- Job: close in a shoulder motor and its reducer on a ceiling-hung picking robot, against dust, wet cloths and fingers.
- Datum: the motor's level axis, at the back face of the bracket that carries it.
- Inside: a collar 86 mm across and 4 mm thick at the bracket; then a 60 mm square body with its corners on an 80 mm circle, ending 194 mm from the bracket. Plugs on top reach 41 mm above the axis and 12 mm to each side. Their cables leave through the bracket, inside the seal.
- Above: the robot's base, 57 mm over the axis.
- Fixing: three threaded aluminium lugs get bonded in at 30°, 150° and 270°. Each is 16 mm wide and 13 mm deep, with a flat inner face 44 mm from the axis and its outer faces on a hexagon of 94 mm across flats, point upward.
- A foam seal, squeezed to 1 mm, lies between rim and bracket.
- The motor gives off about 21 W.
- 450 a year.

A hood more than 200 mm deep, without seams and with seats for three lugs, suits injection moulding at 450 a year. Flame-retardant ABS goes round the live motor.

The lugs set the outline. With a skin of 1.2 to 1.4 mm and a bond line of 0.15 mm over them, the hexagon becomes 97 mm across flats. Its upper corner, rounded to 9 mm, reaches 54.6 mm above the axis and clears the base by 2.4 mm.

The wall is 2.5 mm. A draft of 1° lets the deep core out, and narrows the inside from 92 mm to about 85 mm at the far end, which still passes the motor's 80 mm corners. The cover is 211 mm long and closes in a shallow 10° roof. Over the edges of the motor's body that leaves about 10 mm.

The three lug seats are sunk into the wall's inner side, 13 mm deep and open at the rim, with a slight draft of their own, which thins the bond line from 0.15 mm at the rim to 0.04 mm at the bottom. That is too tight: it leaves a 16 mm lug 0.07 mm of play in all, while a moulded seat of that width varies by about 0.1 mm either way, so a lug can jam before it is home. LUG_GLUE must grow from 0.15 to 0.25 mm. That leaves 0.14 mm a side at the bottom, and a skin of 1.25 mm at the rim and 1.14 mm at the bottom; the outline stays.

The model, in FreeCAD:

```python
"""Side cover. z = 0 is the rim, 1 mm behind the bracket's back face; z runs away from the bracket, and y is up."""

import math
import FreeCAD as App
import Part
from FreeCAD import Vector

COVER_SCREW_ANGLES = (30, 150, 270)
WALL, DRAFT = 2.5, 1
COVER_AF, COVER_L, COVER_CORNER, COVER_EDGE = 97, 211, 9, 3
COVER_ROOF, COVER_RIDGE_R = 10, 28
COVER_LUG, LUG_SKIN, LUG_GLUE = (44, 16, 13), 1.5, 0.15  # inner face from the axis, width, height; the wall and bond line over it, together; the bond line alone, at the rim


def hexagon(across_flats, corner, rotation=0, z=0):
    to_centre = (across_flats / 2 - corner) / math.cos(math.radians(30))
    arcs = []
    for i in range(6):
        middle = rotation + 60 * i
        a = math.radians(middle)
        centre = Vector(to_centre * math.cos(a), to_centre * math.sin(a), z)
        points = []
        for angle in (middle - 30, middle, middle + 30):
            a = math.radians(angle)
            points.append(centre + Vector(corner * math.cos(a), corner * math.sin(a), 0))
        arcs.append(points)
    edges = []
    for i, points in enumerate(arcs):
        edges.append(Part.Arc(*points).toShape())
        edges.append(Part.LineSegment(points[2], arcs[(i + 1) % 6][0]).toShape())
    return Part.Wire(edges)


def tapered_hexagon(across_flats, corner, height, rotation=0):
    narrow = across_flats - 2 * height * math.tan(math.radians(DRAFT))
    return Part.makeLoft([hexagon(across_flats, corner, rotation), hexagon(narrow, corner, rotation, height)], True, True)


def cover_body(wall=0.0):
    """Tapered hexagon, point upward (y), closed by a shallow roof with a level ridge."""
    slope = math.radians(COVER_ROOF)
    ridge = COVER_L + COVER_RIDGE_R * (1 / math.cos(slope) - 1) - wall / math.cos(slope)
    eaves = ridge - COVER_AF * math.tan(slope)
    body = tapered_hexagon(COVER_AF - 2 * wall, COVER_CORNER - wall, COVER_L + 1, 90)

    radius = COVER_RIDGE_R - wall
    centre = ridge - radius / math.cos(slope)
    y, z = radius * math.sin(slope), centre + radius * math.cos(slope)
    x = -COVER_AF
    right, left = Vector(x, y, z), Vector(x, -y, z)
    arc = Part.Arc(right, Vector(x, 0, centre + radius), left).toShape()
    lines = Part.makePolygon([
        left,
        Vector(x, -COVER_AF, eaves),
        Vector(x, -COVER_AF, 0),
        Vector(x, COVER_AF, 0),
        Vector(x, COVER_AF, eaves),
        right,
    ])
    roof = Part.Face(Part.Wire([arc] + lines.Edges))
    body = body.common(roof.extrude(Vector(2 * COVER_AF, 0, 0)))

    # the roof's outer edges, without the level lines beside the ridge
    rim = [e for e in body.Edges if e.BoundBox.ZMin > eaves and e.BoundBox.YLength > 0.1]
    return body.makeFillet(COVER_EDGE - wall, rim)


def lug_outline(grow=0.0, inset=0.0, z=0):
    """The piece of a corner that a lug fills, drawn on +x and then turned to its place."""
    inner, width, _ = COVER_LUG
    grow -= inset
    inner += inset
    half = width / 2 + grow
    corner = COVER_CORNER - LUG_SKIN + grow
    tip = (COVER_AF - 2 * (LUG_SKIN - grow)) / math.sqrt(3)
    centre = tip - corner / math.cos(math.radians(30))
    x = centre + corner * math.cos(math.radians(30))
    side = tip - half * math.tan(math.radians(30))
    start, end = Vector(x, -corner / 2, z), Vector(x, corner / 2, z)
    arc = Part.Arc(start, Vector(centre + corner, 0, z), end).toShape()
    lines = Part.makePolygon([
        end,
        Vector(side, half, z),
        Vector(inner, half, z),
        Vector(inner, -half, z),
        Vector(side, -half, z),
        start,
    ])
    return Part.Wire([arc] + lines.Edges)


cover = cover_body().cut(cover_body(WALL))
lug_height = COVER_LUG[2]
lug_inset = lug_height * math.tan(math.radians(DRAFT / 2))
lug = Part.makeLoft([lug_outline(LUG_GLUE), lug_outline(LUG_GLUE, lug_inset, lug_height)], True, True)
for angle in COVER_SCREW_ANGLES:
    cover = cover.cut(lug.rotated(Vector(0, 0, 0), Vector(0, 0, 1), angle))

result = cover
Part.show(result)
```
